Six cables and an air hose (all called cables below) run through a closed, hollow robot arm and need one hold half way, so that they don't beat against the walls.

Requirements:
- Inside the arm two bosses, 18 mm across and 90 mm apart, stand on one wall. Each has a clearance hole for an M6 screw that comes from outside the arm.
- The cables lie in a rubber-lined clip of 32 mm bore, midway between the bosses. The clip is 15 mm wide and has one M6 screw, 26 mm from the cables' centre.
- No hand or spanner reaches the bosses from inside. The part enters through a 172 mm opening at the arm's end, with the clip already on it.
- Load: the cables' weight and the arm's accelerations only.
- 60 a year.

Since nobody can hold a nut inside the arm, the part itself must be the nut. I make it a flat bar with three M6 threads. Two, 90 mm apart, take the screws from outside, which draw the bar onto its bosses. The third, 26 mm from the middle, takes the clip's screw on the bench.

The bar must still be brought to its bosses and kept from turning until the screws catch. Two thin cords do that. Each goes in through a boss's hole, out of the opening and through the bar's thread, and ends in a knot too big to follow, with a tail left hanging out of the opening. With the arm laid across two trestles, the wall that has the bosses down and its holes free, the cords are pulled tight from below and set both threads over their holes. Then one cord is drawn back by its tail and its screw put in, and after it the other.

At 6 mm thick the bar gives each thread one diameter, enough for a bundle of cables. It is 20 mm wide, so it covers the 18 mm bosses and carries the 15 mm clip. With round ends it is 110 mm long and passes the 172 mm opening easily. The round ends also leave no corners to scrape the cables on the way in. The edges are another matter: the laser leaves them sharp, and the long ones reach 2.5 mm past the clip on each side, right under the cables. So I break them by 0.3 mm all round, on both faces, with a brush or a file, before the clip goes on. That leaves each face 19.4 mm of flat, which still covers the bosses.

It is laser cut from S235 plate, and the threads are drilled and tapped under a jig. No bends are needed, because the bosses already set the height.

The part in CadQuery (millimetres):

```python
"""Harness bar."""

import cadquery as cq

SIDES = (-1, 1)  # the two ways along the bar from its middle
BAR_W = 20
BAR_T = 6
CLIP_SCREW = 26
EDGE_BREAK = 0.3  # all round both faces, because the cables pass over the long edges

PAD_SCREWS = [cq.Vector(s * 45, 122, 350) for s in SIDES]

bar = (
    cq.Workplane("XY")
    .slot2D(2 * PAD_SCREWS[1].x + BAR_W, BAR_W)
    .extrude(BAR_T)
    .faces("<Z or >Z")
    .edges()
    .chamfer(EDGE_BREAK)
)

# A thread right through a wall.
bar = (
    bar.faces(">Z")
    .workplane(origin=(0, 0, 0))
    .pushPoints([(x, 0) for x in (CLIP_SCREW, *[p.x for p in PAD_SCREWS])])
    .hole(6)
)

result = bar
```
